Cover for the lower side of a cabinet bay, taken off a few times a year for service. It carries nothing, but people lean and kick against it, and it must not drum or buckle.

The opening is 780 mm wide and 708 mm high between steel posts and rails. The cover sits flush with their outer faces. In each corner of the opening is a welded lug, 45 × 45 mm, whose front lies 1.2 mm behind the outer face. Each lug has an M6 thread 30 mm from the post and 30 mm from the rail. Behind the cover, at least 40 mm is free.

The hall is dusty and the surface gets wiped. One per machine, 60 a year.

The lugs lie 1.2 mm behind the outer face, so a 1.2 mm sheet resting on them comes out flush. I use DC01, laser-cut, folded and powder coated, 774 × 702 mm, which leaves 3 mm all round for coating and for lifting it out.

A flat sheet of this size would be limp at its edges, so all four edges are folded back 19 mm. The folds don't help the middle, though: even held along all its edges, a bare 1.2 mm sheet of this size rings at about 11 Hz and drums when kicked. So a self-adhesive damping mat, 500 × 400 × 2 mm, goes on the middle of its back after coating. These flanges stop 50 mm short of the corners. The lugs reach 42 mm into the panel's outline, so the flanges pass them with 8 mm to spare.

Four 9 mm holes on 720 × 648 mm match the lug threads. A welded frame of this size is easily 1 mm out, and the usual 6.6 mm holes would leave only 0.3 mm of play each way, so some screws might miss their threads. 9 mm gives 1.5 mm each way, and an 18 mm washer under each screw head covers the hole. The screws go in from outside, and one person can remove the panel, which weighs about 6.2 kg with its mat.

The part in CadQuery (millimetres):

```python
"""Plain panel."""

import math

import cadquery as cq

REAR_BAY = 1000
FLOOR = 100
POST_Y = 110
RAIL_H = 25
WAIST_Z = 833
SHEET = 1.2
REAR_SPAN = REAR_BAY - 2 * POST_Y
BASE_TOP = FLOOR + RAIL_H
PANEL_SCREW_IN = 27
GAP = 3
DOOR_DEPTH = 19
PANEL_H = WAIST_Z - BASE_TOP - 2 * GAP
PANEL_FLANGE_SHORT = 50  # the flanges stop short of the corner lugs
PANEL_HOLE = 9  # gives an M6 screw 1.5 each way for the welded frame's error; an 18 mm washer covers it


def fold(half, reach, depth, t):
    """A square bend of inside radius t with its leg, along the +x edge of a sheet."""
    root = half - 2 * t
    s = math.sqrt(0.5)
    return (
        cq.Workplane("XY")
        .moveTo(root, 0)
        .threePointArc((root + 2 * t * s, 2 * t - 2 * t * s), (half, 2 * t))
        .lineTo(half, depth)
        .lineTo(half - t, depth)
        .lineTo(half - t, 2 * t)
        .threePointArc((root + t * s, 2 * t - t * s), (root, t))
        .close()
        .extrude(reach, both=True)
    )


def tray(w, h, depth, t, short):
    """A sheet with its face on y = 0 and flanges toward +y, which stop short of the corners."""
    body = cq.Workplane("XZ").rect(w, h).extrude(-t)
    for angle, out, along in ((0, w, h), (90, h, w), (180, w, h), (270, h, w)):
        half, reach = out / 2, along / 2 - short
        # the bend's room and its reliefs
        room = cq.Workplane("XZ").center(half - t, 0).rect(2 * t, 2 * reach).extrude(-t)
        reliefs = (
            cq.Workplane("XZ")
            .pushPoints([(half - 1.5 * t, i * (reach + t / 2)) for i in (-1, 1)])
            .rect(3 * t, t)
            .extrude(-t)
        )
        turn = ((0, 0, 0), (0, 1, 0), angle)
        body = (
            body.cut(room.rotate(*turn))
            .cut(reliefs.rotate(*turn))
            .union(fold(half, reach, depth, t).rotate(*turn))
        )
    return body


def panel_screws(span):
    return cq.Workplane("XZ").rarray(
        span - 2 * (GAP + PANEL_SCREW_IN), PANEL_H - 2 * PANEL_SCREW_IN, 2, 2
    )


def panel(span):
    body = tray(span - 2 * GAP, PANEL_H, DOOR_DEPTH, SHEET, PANEL_FLANGE_SHORT)
    return body.cut(panel_screws(span).circle(PANEL_HOLE / 2).extrude(-SHEET))


# after coating, a damping mat of 500 x 400 x 2 goes on the middle of its back
result = panel(REAR_SPAN)
```
